- Joins the left side of a vacuum pump's frame to its base. Motor and pump head hang from the frame, about 30 kg in all, shared with a bracket on the right.
- Datum: base deck for height, the pump's axis for distance left, the front face of the frame's flange for y (rear positive).
- Deck: M6 screws 75 mm left at y −52, 8 and 68. It is flat to 97 mm left.
- Frame: two forward-facing M8 threads, both 75 mm left. One is in the flange at y 0, height 47; the other in a leg at y −68, height 85.
- Behind y 0 a round housing of 151 mm radius hangs over the deck, its axis at height 160. A starter 64 mm high ends at y −81.
- A 100 N pull in any horizontal direction acts 209 mm left, at height 206. Pulled lengthwise, this side takes 100 × 284 / 150 = 190 N.
- 1,000 a year, indoors.

Two frame faces 68 mm apart and a horizontal deck have to be tied together. I cut one 4 mm S355 blank by laser, bend it three ways and powder coat it.

An upright side plate joins a long foot and two tabs. The tabs are 26 mm high, one against the flange and one against the leg. With support at two depths, the frame can't nod on a single row of screws.

The foot is 144 mm long and reaches 80 mm behind the flange's front face, under the overhanging head. There the plate drops from 29 to 16 mm high, because the round housing comes down to about 41 mm above the deck at the plate.

The front tab starts 72 mm up, so its screw can be reached over the top of the 64 mm starter.

A 5 mm round-ended notch separates the flange tab's bend from the plate's tail, so the sheet doesn't tear there. Stress in the tabs is estimated at 60 MPa and is still to be pull-tested.

The model, in FreeCAD:

```python
"""Left bracket. A side plate on a long foot; one tab takes the frame's flange and one its leg.

X points to the rear from the front face of the frame's flange, Y up from the deck,
and Z toward the pump's axis from the plate's outer face, 96 mm left of that axis.
"""

from math import cos, radians, sin

import FreeCAD as App
import Part
from FreeCAD import Vector

CLEAR = {4: 4.5, 5: 5.5, 6: 6.6, 8: 9, 10: 11}
FLANGE_T = 14
FRAME_L = 82
SHEET_T = 4
BRACKET_W = 31
BRACKET_HOLE = 21
BRACKET_REAR = 80
TAB_H = 26
TAB_CORNER = 6
FOOT_SCREWS = (-52, 8, 68)
FLANGE_TAB = 47
LEG_TAB = 85
LEG_Y = FLANGE_T - FRAME_L

BRACKET_FRONT, BRACKET_BACK = LEG_Y + SHEET_T, -2 * SHEET_T
BRACKET_TAIL = [(BRACKET_REAR, 16), (0, FLANGE_TAB - TAB_H / 2 - 5), (BRACKET_BACK, FLANGE_TAB - TAB_H / 2 - 5)]
BRACKET_SLOPE = [(BRACKET_BACK - SHEET_T, FLANGE_TAB + TAB_H / 2), (BRACKET_FRONT + 14, LEG_TAB + TAB_H / 2)]


def tab(start, end):
    """A flange from its bend outward."""
    corner = TAB_CORNER
    return [(start, 2 * SHEET_T), (start, BRACKET_W - TAB_CORNER), (start + corner, BRACKET_W), (end - corner, BRACKET_W), (end, BRACKET_W - TAB_CORNER), (end, 2 * SHEET_T)]


def bracket_flange(start, end, screws):
    t = SHEET_T

    def bend_arc(r):
        return Part.Arc(*[Vector(start, 2 * t + r * cos(radians(a)), 2 * t + r * sin(radians(a))) for a in (180, 225, 270)]).toShape()

    bend = Part.Wire([
        bend_arc(2 * t),
        Part.LineSegment(Vector(start, 2 * t, 0), Vector(start, 2 * t, t)).toShape(),
        bend_arc(t),
        Part.LineSegment(Vector(start, t, 2 * t), Vector(start, 0, 2 * t)).toShape(),
    ])
    flange = Part.Face(bend).extrude(Vector(end - start, 0, 0))

    points = [Vector(x, 0, z) for x, z in tab(start, end)]
    plate = Part.Face(Part.makePolygon(points + points[:1])).extrude(Vector(0, t, 0))
    flange = flange.fuse(plate).removeSplitter()
    for d, x in screws:
        flange = flange.cut(Part.makeCylinder(CLEAR[d] / 2, t, Vector(x, 0, BRACKET_HOLE), Vector(0, 1, 0)))
    return flange


t, ear = SHEET_T, bracket_flange(-TAB_H / 2, TAB_H / 2, [(8, 0)])

# Side plate, with a round relief beside the flange tab
relief_y = FLANGE_TAB - TAB_H / 2 - 2.5
relief = Part.Arc(
    Vector(BRACKET_BACK, relief_y - 2.5, 0),
    Vector(BRACKET_BACK - 2.5, relief_y, 0),
    Vector(BRACKET_BACK, relief_y + 2.5, 0),
).toShape()
outline = [
    (BRACKET_BACK, relief_y + 2.5),
    (BRACKET_BACK, FLANGE_TAB + TAB_H / 2),
    *BRACKET_SLOPE,
    (BRACKET_FRONT, LEG_TAB + TAB_H / 2),
    (BRACKET_FRONT, 2 * t),
    (BRACKET_REAR, 2 * t),
    *BRACKET_TAIL,
]
edges = Part.makePolygon([Vector(x, y, 0) for x, y in outline]).Edges
side = Part.Face(Part.Wire([relief] + edges)).extrude(Vector(0, 0, t))

foot = bracket_flange(BRACKET_FRONT, BRACKET_REAR, [(6, x) for x in FOOT_SCREWS])
flange_ear = ear.rotated(Vector(0, 0, 0), Vector(0, 0, 1), 90).translated(Vector(0, FLANGE_TAB, 0))
leg_ear = ear.rotated(Vector(0, 0, 0), Vector(0, 0, 1), -90).translated(Vector(LEG_Y - t, LEG_TAB, 0))

result = side.multiFuse([foot, flange_ear, leg_ear]).removeSplitter()
Part.show(result)
```
